Where no shaft comes out, the bearing bore of a belt module's end housing must be closed against forming oil and metal dust, without pressure on either side. The bore is 62 H7; a retaining ring in it has its outer face 20 mm from the housing's middle plane, the axle behind ends at 19 mm, and everything beyond 24 mm must stay free as a pilot for a motor adapter. A fitter puts the part in by hand and takes it out again to change a bearing, with nothing to grip from behind; 750 are needed a year.

Only 4 mm of depth is available between the ring and the pilot, too little for screws and a flange. The cover is therefore a plug held by the squeeze of an O-ring, which also seals it.

It is turned from 6061-T6. The outside is 61.8 mm, 0.1 mm clear all round, and a 0.3 mm chamfer leads it in. A groove 2 mm wide and 59.36 mm across, in the middle of the rim, takes a 59 x 1.5 O-ring. The gap left for the cord is 1.32 mm, a squeeze of 12 %.

The rim stops on the retaining ring, which sets the depth. Inside, a 48 mm recess leaves a face 1.5 mm thick. The outer face is plain and smooth, so a small suction cup draws the cover out.

The model, in CadQuery:

```python
"""Blind cover. A shallow cup on an O-ring: pushed in by hand, rim first, up to the retaining ring, and drawn out with a suction cup.
z = 0 is the rim's end on the retaining ring, 20 mm from the housing's middle plane; +z points out of the bore."""

import cadquery as cq

EDGE = 0.3
PULLEY_W = 14
FLANGE_T = 1
SHIM_T = 1
BEARING_D = 62
BEARING_W = 9
BEARING_Y = PULLEY_W / 2 + FLANGE_T + SHIM_T                        # inner face
RING_Y = BEARING_Y + BEARING_W
RING_T = 2
HOUSING_W = 54
COVER_RECESS = 3
COVER_D, COVER_BORE, COVER_FACE_T = BEARING_D - 0.2, 48, 1.5
O_RING_CORD = 1.5
O_RING_SQUEEZE = 0.12
O_GROOVE_W = 2
O_GROOVE_D = BEARING_D - 2 * O_RING_CORD * (1 - O_RING_SQUEEZE)
COVER_H = HOUSING_W / 2 - COVER_RECESS - RING_Y - RING_T

bore = cq.Workplane("XY").circle(COVER_BORE / 2).extrude(COVER_H - COVER_FACE_T)
o_groove = (
    cq.Workplane("XY")
    .workplane(offset=COVER_H / 2)
    .circle(BEARING_D / 2)
    .circle(O_GROOVE_D / 2)
    .extrude(O_GROOVE_W / 2, both=True)
)

cover = (
    cq.Workplane("XY")
    .circle(COVER_D / 2)
    .extrude(COVER_H)
    .faces("<Z")
    .edges()
    .chamfer(EDGE)
    .cut(bore)
    .cut(o_groove)
)

result = cover
```
